A robot's inner link swings 120° to either side over its base, and this cushion must stop it at 122°.

Measure from the shoulder axis and the link's underside. A hardened 16 mm pin stands in the link, 66 mm from the axis, its end 6 mm below the underside. With the link straight ahead the pin points forward. Two lugs on the base have flat radial flanks at 38° to either side of straight back, from about 56 to 75 mm radius. They rise to 1 mm below the link. The track between them lies 7.5 mm below the link, from 53 to 79 mm radius. The link may be recessed 2 mm round the pin.

The cushion must not turn on its pin. The drive can press it with 73 N m. A crash brings about 32 J, after which it may be replaced. 500 a year, indoors.

At 122° the pin stands 58° from straight back and the lug's flank at 38°, so the cushion reaches 20° to either side of the pin. I make it a sector from 55 to 77 mm radius, whose radial ends meet the lugs flat.

It is 8 mm thick. Two of these sit in the link's recess and keep it from turning; the other six leave 1.5 mm over the track and overlap the lug by 5. With R3 corners the flat end is 16 mm wide, so the drive presses it with 73 / 0.066 = 1.1 kN, or 14 MPa.

That calls for a hard elastomer: TPU of 55 Shore D, injection moulded with 1° of draft. About 14.5 mm of it lies between pin and end face. The 15.7 mm hole grips the 16 mm pin, so a crushed cushion is pulled off and a new one pushed on.

CAD program (CadQuery, mm):

```python
"""J1 buffer, the shoulder's cushion. Origin on the pin's axis, at the floor of the link's recess, 2 mm above the underside;
z points down, out of the link, and x away from the shoulder axis."""

import math
import cadquery as cq


def polar(r, angle, at=(0, 0)):
    return (at[0] + r * math.cos(math.radians(angle)), at[1] + r * math.sin(math.radians(angle)))


J1_STOP = dict(r=66, pin=16, width=22, half=20)  # radius, pin, the buffer's width and half angle
BUFFER_T = 8
BUFFER_CORNER = 3
BUFFER_GRIP = 0.3


def sector(inner, outer, start, end, corner, at=(0, 0)):
    """The part of a ring between two angles."""
    middle = (start + end) / 2
    return (
        cq.Sketch()
        .arc(polar(outer, start, at), polar(outer, middle, at), polar(outer, end, at))
        .segment(polar(outer, end, at), polar(inner, end, at))
        .arc(polar(inner, end, at), polar(inner, middle, at), polar(inner, start, at))
        .segment(polar(inner, start, at), polar(outer, start, at))
        .assemble()
        .vertices()
        .fillet(corner)
        .reset()
    )


def buffer_plan(stop, axis, heading=0):
    return sector(stop["r"] - stop["width"] / 2, stop["r"] + stop["width"] / 2, heading - stop["half"], heading + stop["half"], BUFFER_CORNER, axis)


stop = J1_STOP

result = (
    cq.Workplane("XY")
    .placeSketch(buffer_plan(stop, (-stop["r"], 0)))
    .extrude(BUFFER_T, taper=1)
    .faces(">Z")
    .workplane(origin=(0, 0, 0))
    .hole(stop["pin"] - BUFFER_GRIP)
)
```
